This hood closes the rear of a pool cleaner's pump and forms its rear water outlet; measured from the body's centre on the pool floor (y rearward, z up), it sits on a shell that falls rearward at 31.2° from y = 29, z = 168.5 and is crowned across to a radius of 1400 mm, and 2.9 mm thread-forming screws reach it from below through seats at x = ±44, y = 48, z = 149. From y = 62 rearward a channel for the jet is sunk into the shell, 82 mm wide at its floor at z = 111.5, with sides that lean out 8°. A 46.5 mm propeller duct ends at y = 69.7 with its axis at z = 136, and a flap 85 mm wide and 46 mm high must hang from 2 mm pins at y = 77, z = 159, with gaps 7.6 mm wide for its supports at x = ±18.7, swing open 85° and shut by its own weight. We need 30,000 a year for sun and chlorinated water, and ISO 13857 applies, since children's fingers must not reach the blades, which end at y = 69.

Sun and pool water point to ASA, and the volume to injection moulding. The hood has 2 mm walls and a 2.3 mm end wall, and its lower edge follows the shell with a 0.15 mm gap. Two bosses, 6.4 mm across, reach down to the screw seats, so no fastener shows.

The end wall carries a raised rim as the flap's seat. It leans 8°, lower edge outward, so that the flap's weight shuts it. Two lugs with 2.2 mm holes take the pins with 0.2 mm of play, and also stop the flap when it is open.

Across the outlet stand eight bars 1.5 mm thick at 5.35 mm pitch. The slots between them are 3.85 mm, widening to 3.94 with draft, so they stay under 4 mm. The bars end at y = 74.5, more than 5 mm from the blades. A cross bar keeps them from spreading. Rim, lugs and bars all draw rearward with one slide, while the pin holes need cores that pull sideways.

CAD program (CadQuery, mm):

```python
"""Cowl. The black hood over the rear of the pump, with the rear outlet in its end wall."""

import math
import cadquery as cq

DRAFT = 1.0
ROOF_Y = 29
ROOF_Z = 168.5
TAIL_SLOPE, TAIL_CROWN = 31.2, 1400
TROUGH_Y, TROUGH_Z, TROUGH_HALF = 62, 111.5, 41  # clears the rear jet
COWL = [(70, 25), (37, 83)]  # the top of its side in plan: x, y
COWL_FLARE = [(176, -1.5), (166, 0), (156, 3.5), (146, 10.5), (136, 20), (126, 30), (116, 40), (106, 50)]  # height, and how far the side stands out
COWL_Y, COWL_Z, COWL_TILT, COWL_R, COWL_WALL = 33, 167.5, 4.5, 6, 2
COWL_SCREW = (44, 48, 149)
PUMP_Y, PUMP_Z = -4, 136  # middle of the pump unit
HINGE_S, HINGE_Z, FLAP_TILT, FLAP_OPEN = 81, 159, 8, 85  # lengths named _S run from the pump's middle toward an outlet
FLAP_LUG_X = 18.7
FLAP_LUG_W = 7
BROW_HALF = 34
BROW_Z, BROW_DRAFT = HINGE_Z + 4.15, 1.5
FLAP_BACK = 2.3
OUTLET, SEAT = [(33.5, 118.5, 8), (39, 154, 2)], [(36.3, 115.6, 11), (42, 156.2, 3)]  # inside and outside of the rim behind a flap
BACK_S, BACK_WALL, DUCT_D = 74, 2.3, 46.5  # the end wall, 0.3 behind the propeller duct: its place and thickness, and the duct's bore
BARS, BAR_PITCH, BAR_T, BAR_DEEP = 8, 5.35, 1.5, 4.5  # across each outlet, behind its flap: slots under 4 wide (ISO 13857)
PIN_PLAY = 2.2
SMALL_PILOT = 2.3
SMALL_BOSS = 6.4


def tan(degrees):
    return math.tan(math.radians(degrees))


def level(z):
    return cq.Plane.named("XY", (0, 0, z))


def across(y):
    """The upright plane at y: its sketch axes are x and z, and it looks toward -y."""
    return cq.Plane.named("XZ", (0, y, 0))


def to_rear(part):
    """An outlet is drawn toward -y; this turns it to the rear (+y)."""
    return part.rotate((0, 0, 0), (0, 0, 1), 180).translate((0, PUMP_Y, 0))


def both(half):
    """A whole outline from its right half, which is listed from the bottom up."""
    return [*half, *((-u, v, r) for u, v, r in reversed(half))]


def outline(corners, grow=0.0):
    """A polygon of corners (u, v, radius), listed anticlockwise and grown all round."""
    spots, ends = [cq.Vector(u, v, 0) for u, v, _ in corners], []
    for k, (spot, (_, _, radius)) in enumerate(zip(spots, corners)):
        come = (spot - spots[k - 1]).normalized()
        go = (spots[(k + 1) % len(spots)] - spot).normalized()
        turn = math.atan2(come.cross(go).z, come.dot(go))
        out = (come + go).normalized().cross(cq.Vector(0, 0, 1))
        spot = spot + out * (grow / math.cos(turn / 2))
        radius = radius and max(radius + math.copysign(1, turn) * grow, 0.3)
        back = radius * abs(math.tan(turn / 2))
        crown = spot - out * (math.copysign(radius, turn) * (1 / math.cos(turn / 2) - 1))
        ends.append((spot - come * back, crown, spot + go * back))
    edges = []
    for (start, crown, end), after in zip(ends, ends[1:] + ends[:1]):
        if (end - start).Length > 1e-6:
            edges.append(cq.Edge.makeThreePointArc(start, crown, end))
        edges.append(cq.Edge.makeLine(end, after[0]))
    return cq.Wire.assembleEdges(edges)


def oblong(half_u, half_v, radius, u=0.0, v=0.0):
    return [(u + i * half_u, v + j * half_v, radius) for i, j in ((1, -1), (1, 1), (-1, 1), (-1, -1))]


def drafted(plane, corners, height, draft=DRAFT, grow=0.0):
    """A prism on a plane that narrows by its draft as it leaves the plane."""
    base = outline(corners, grow).moved(plane.location)
    end = outline(corners, grow - height * tan(draft)).moved(plane.location * cq.Location((0, 0, height)))
    return cq.Workplane(obj=cq.Solid.makeLoft([base, end], True))


def post(plane, u, v, d, height, draft=DRAFT):
    """A round boss or core pin of diameter d at the plane."""
    cone = cq.Solid.makeCone(d / 2, d / 2 - height * tan(draft), height, plane.toWorldCoords((u, v, 0)), plane.zDir)
    return cq.Workplane(obj=cone)


def beyond(plane, offset):
    """All that lies past a plane."""
    return cq.Workplane(plane).workplane(offset=offset).box(400, 400, 100, centered=(True, True, False))


def tail(inset):
    """All that lies under the crowned tail."""
    slope = math.radians(TAIL_SLOPE)
    end = cq.Plane((0, ROOF_Y, ROOF_Z), (1, 0, 0), (0, -math.cos(slope), math.sin(slope)))
    half, r = 200, TAIL_CROWN - inset
    low = math.sqrt(r * r - half * half) - TAIL_CROWN
    return (
        cq.Workplane(end)
        .moveTo(half, low)
        .threePointArc((0, -inset), (-half, low))
        .lineTo(-half, -300)
        .lineTo(half, -300)
        .close()
        .extrude(300, both=True)
    )


def trough(inset):
    """The channel behind the rear outlet."""
    return drafted(level(TROUGH_Z - inset), oblong(TROUGH_HALF, 50, 8, v=TROUGH_Y + 50), 60, -8, grow=inset)


def outlet_seat():
    """The rim that an outlet flap shuts on, its brow and its two hinge lugs."""
    tilt = math.radians(FLAP_TILT)
    flap = cq.Plane((0, -HINGE_S, HINGE_Z), (1, 0, 0), (0, -math.cos(tilt), math.sin(tilt)))
    wall, back = across(-BACK_S - 1.2), across(-BACK_S)
    nose = 4.4
    lift = math.radians(FLAP_TILT + FLAP_OPEN - 90)

    def stop(r):
        return (-HINGE_S - r * math.cos(lift) + 1.22 * math.sin(lift), HINGE_Z + r * math.sin(lift) + 1.22 * math.cos(lift))

    lug = [(-BACK_S, HINGE_Z + 4.6, 0), (stop(nose)[0], HINGE_Z + 4.4, 1.5), (*stop(nose), 0), (*stop(2.55), 0),
           (-HINGE_S - 2.5, HINGE_Z - 2.4, 2), (2.3 - HINGE_S, HINGE_Z - 2.5, 0), (2.4 - HINGE_S, HINGE_Z - 3.2, 0),
           (-BACK_S, HINGE_Z - 3.3, 0)]
    part = (
        drafted(wall, both(SEAT), 14, grow=0.2)
        .cut(drafted(wall, both(OUTLET), 14, -DRAFT))
        .cut(beyond(flap, -FLAP_BACK - 0.1))
        .union(drafted(back, oblong(BROW_HALF, 0.85, 0.6, v=BROW_Z), HINGE_S - BACK_S - 1.3, BROW_DRAFT))
    )
    for x in (FLAP_LUG_X, -FLAP_LUG_X):
        profile = drafted(cq.Plane.named("YZ", (x - FLAP_LUG_W, 0, 0)), lug, 2 * FLAP_LUG_W, 0)
        part = part.union(profile.intersect(drafted(back, oblong(FLAP_LUG_W / 2, 8, 0, x, HINGE_Z), 14, 0.6)))
        part = part.cut(drafted(across(1.7 - HINGE_S), oblong(0.9, 3.2, 0, x, HINGE_Z - 0.2), 8, -DRAFT))
    pin = cq.Workplane("YZ").moveTo(-HINGE_S, HINGE_Z).circle(PIN_PLAY / 2).extrude(30, both=True)
    return part.cut(pin)


def outlet_hole():
    """The way through the wall behind a flap."""
    start = across(-BACK_S + 0.5)
    return post(start, 0, PUMP_Z, DUCT_D, 4, -2).intersect(drafted(start, both(OUTLET), 4, -2, -0.5))


def outlet_bars():
    """Keep a child's finger from the propeller while the flap is open; a cross bar stops them spreading."""
    low, high, wall = OUTLET[0][1] - 1, OUTLET[1][1] + 1, across(-BACK_S)
    bars = drafted(wall, oblong(DUCT_D / 2 + 1.5, BAR_T / 2, 0, v=PUMP_Z), BAR_DEEP, 0.6)
    for k in range(BARS):
        x = (k - (BARS - 1) / 2) * BAR_PITCH
        bars = bars.union(drafted(wall, oblong(BAR_T / 2, (high - low) / 2, 0, x, (high + low) / 2), BAR_DEEP, 0.6))
    return bars


def cowl_body(inset):
    """The solid cowl at a depth under its outer face."""
    tilt = math.radians(COWL_TILT)
    top = cq.Plane((0, ROOF_Y, COWL_Z), (1, 0, 0), (0, math.sin(tilt), math.cos(tilt)))
    sections = []
    for k, (z, out) in enumerate(COWL_FLARE):
        (z0, out0), (z1, out1) = COWL_FLARE[max(k - 1, 0)], COWL_FLARE[min(k + 1, len(COWL_FLARE) - 1)]
        out -= inset * math.hypot(1.15, (out1 - out0) / (z1 - z0))
        corners = both([(x + out, y, 0) for x, y in COWL])
        sections.append(outline(corners).moved(level(z).location))
    rear = PUMP_Y + BACK_S + BACK_WALL
    length = oblong(120, (rear - COWL_Y) / 2, 0, v=(rear + COWL_Y) / 2)
    return (
        cq.Workplane(obj=cq.Solid.makeLoft(sections))
        .cut(beyond(top, -inset))
        .faces(">Z")
        .edges()
        .filter(lambda e: abs(e.Center().x) > 20)
        .fillet(COWL_R - inset)
        .intersect(drafted(level(99), length, 80, 0.6, grow=0.7 - inset * BACK_WALL / COWL_WALL))
    )


def cowl_ground(gap):
    """The shell under the cowl, grown by a gap."""
    return tail(-gap).cut(trough(-gap))


x, y, z = COWL_SCREW
room = cowl_body(COWL_WALL)
cowl = cowl_body(0).cut(room).cut(cowl_ground(0.15))
for side in (x, -x):
    cowl = cowl.union(post(level(z), side, y, SMALL_BOSS, 15.8, -0.6))
    cowl = cowl.cut(post(level(z), side, y, SMALL_PILOT, 14, 0.5))
cowl = (
    cowl.union(to_rear(outlet_seat()))
    .cut(to_rear(outlet_hole()))
    .union(to_rear(outlet_bars()).cut(room))
)

result = cowl
```
